This is the front, top and back of a bench-top screw feeder's housing, 200 a year. With x from its middle, y back from its front and z up from a base plane, side walls close it at x ±93.8, the back is at y 296, and a floor tray has its underside at z 30; a control box inside reaches z 198 from y 55 back. A clear hood, 160 mm wide and rounded, runs from y 0, z 120 to y 111.5, z 217, on hinges with M3 screws at x ±37 and ±51, y 120. A filling lid covers x −80 to −9, y 150 to 261.5, with M3 hinge screws at x −69.5, −55.5, −33.5 and −19.5, y 270. The front takes a display (opening 86 x 48 at x −22, z 81) and two spare 12 mm holes (x 62 and 79, z 101); hose and leads leave the back by rubber grommets in 12 mm holes at x −50, z 50 and at x 40, z 44, and by an M12 cable gland at x 60, z 70.

Front, shoulder, top and back follow one line, so they are one strip, about 625 mm long when flat. It is laser-cut from 1.21 mm DC01, which bends and welds well, and coated after the side walls are welded on.

The shoulder is rolled to 97 mm outside, close to the hood's curve. At y 55 its inside stands at z 206, so the control box has 8 mm above it. The rear corner is an ordinary tight bend.

The hood's opening is cut out of shoulder and top with 0.5 mm to spare at each side. Strips 13 mm wide remain beside it and join front to top; the side walls stiffen them. The lid's opening has the same 0.5 mm at its sides.

All openings and hinge holes are cut in the flat, so their places after rolling depend on the developed length. The front also carries shallow laser-marked outlines.

The gland's hole is cut to 12.5 mm, the grommets' holes to 12.0 mm. The coating takes about 0.1 mm off each: a 12.0 mm hole would be left with about 11.9 mm, too small for the gland's M12 thread of almost 12.0 mm, while 12.5 mm leaves about 12.4 mm and the thread passes.

The part in CadQuery (millimetres):

```python
"""Feeder shell. Front, rounded shoulders, top and back in one strip."""

import cadquery as cq


def grid(us, vs):
    return [(u, v) for u in us for v in vs]


def both(size, middle=0):
    return (middle - size, middle + size)


def row(first, pitch, count):
    return [first + pitch * k for k in range(count)]


THIN = 1.21
CLEARANCE = {3: 3.4, 4: 4.5, 5: 5.5, 6: 6.6, 8: 9}
CASE_W, CASE_D, CASE_Z, CASE_TOP, CASE_R = 190, 296, 30, 217, 97
CASE_IN, SILL = CASE_W / 2 - THIN, CASE_TOP - CASE_R
HOOD_HALF = 80
HOOD_REAR = 112
LID_X, LID_FRONT, LID_REAR = (-HOOD_HALF, -9), 150, 262
LID_MID = sum(LID_X) / 2
HOOD_HINGES, LID_HINGES = grid(both(44), [HOOD_REAR]), grid(both(18, LID_MID), [LID_REAR])
HINGE_HOLES = both(7)
HINGE_LEAF = 8
DISPLAY, PLUGS, KNOCKOUTS = (-22, 81), grid((62, 79), [101]), grid([45], row(56, 22.5, 3))
HOSE_WAY, FEEDER_WAYS = (-50, 50), [(40, 44), (60, 70)]


def hinge_holes(hinges, leaf):
    return [(x + u, y + leaf * HINGE_LEAF) for x, y in hinges for u in HINGE_HOLES]


KNOCKOUT_R, ARCH = 6, (71, 56, 12.5)
ENGRAVING = 0.3


def arch(size):
    x, z, _ = ARCH
    return (
        cq.Workplane("XZ")
        .moveTo(x - size, CASE_Z + 2)
        .lineTo(x - size, z + 0.01)
        .tangentArcPoint((x - 0.01, z + size), relative=False)
        .lineTo(x + 0.01, z + size)
        .tangentArcPoint((x + size, z + 0.01), relative=False)
        .lineTo(x + size, CASE_Z + 2)
        .close()
        .extrude(-ENGRAVING)
    )


BEND = 2 * THIN  # outer radius of the rear bend

shell = (
    cq.Workplane("YZ")
    .moveTo(0, CASE_Z)
    .lineTo(0, SILL)
    .tangentArcPoint((CASE_R, CASE_TOP), relative=False)
    .lineTo(CASE_D - BEND, CASE_TOP)
    .tangentArcPoint((CASE_D, CASE_TOP - BEND), relative=False)
    .lineTo(CASE_D, CASE_Z)
    .lineTo(CASE_D - THIN, CASE_Z)
    .lineTo(CASE_D - THIN, CASE_TOP - BEND)
    .tangentArcPoint((CASE_D - BEND, CASE_TOP - THIN), relative=False)
    .lineTo(CASE_R, CASE_TOP - THIN)
    .tangentArcPoint((THIN, SILL), relative=False)
    .lineTo(THIN, CASE_Z)
    .close()
    .extrude(CASE_IN, both=True)
)

hood_opening = cq.Workplane("XY", origin=(0, -1, SILL)).box(
    2 * HOOD_HALF + 1, HOOD_REAR + 1.5, CASE_TOP - SILL, centered=(True, False, False)
)
shell = shell.cut(hood_opening)

# to fill the hopper
lid_opening = (
    cq.Workplane("XY", origin=(LID_MID, (LID_FRONT + LID_REAR) / 2, CASE_TOP))
    .rect(LID_X[1] - LID_X[0] + 1, LID_REAR - LID_FRONT + 1)
    .extrude(-THIN)
    .edges("|Z")
    .fillet(2)
)
shell = shell.cut(lid_opening)

display_opening = (
    cq.Workplane("XZ")
    .center(*DISPLAY)
    .rect(2 * 43, 2 * 24)
    .extrude(-THIN)
    .edges("|Y")
    .fillet(1)
)
shell = shell.cut(display_opening)

front = cq.Workplane("XZ")
back = cq.Workplane("XZ", origin=(0, CASE_D, 0))
top = cq.Workplane("XY", origin=(0, 0, CASE_TOP))

shell = (
    shell
    .cut(front.pushPoints(PLUGS).circle(12 / 2).extrude(-THIN))
    .cut(back.pushPoints([HOSE_WAY] + FEEDER_WAYS[:1]).circle(12 / 2).extrude(THIN))
    # passes the gland's M12 thread when coated
    .cut(back.pushPoints(FEEDER_WAYS[1:]).circle(12.5 / 2).extrude(THIN))
    .cut(top.pushPoints(hinge_holes(HOOD_HINGES + LID_HINGES, 1)).circle(CLEARANCE[3] / 2).extrude(-THIN))
)

# knockout marks
knockout_rings = (
    front.pushPoints(KNOCKOUTS)
    .circle(KNOCKOUT_R + 0.15)
    .extrude(-ENGRAVING)
    .cut(front.pushPoints(KNOCKOUTS).circle(KNOCKOUT_R - 0.15).extrude(-ENGRAVING))
)
arch_mark = arch(ARCH[2] + 0.15).cut(arch(ARCH[2] - 0.15))
shell = shell.cut(knockout_rings).cut(arch_mark)

result = shell
```
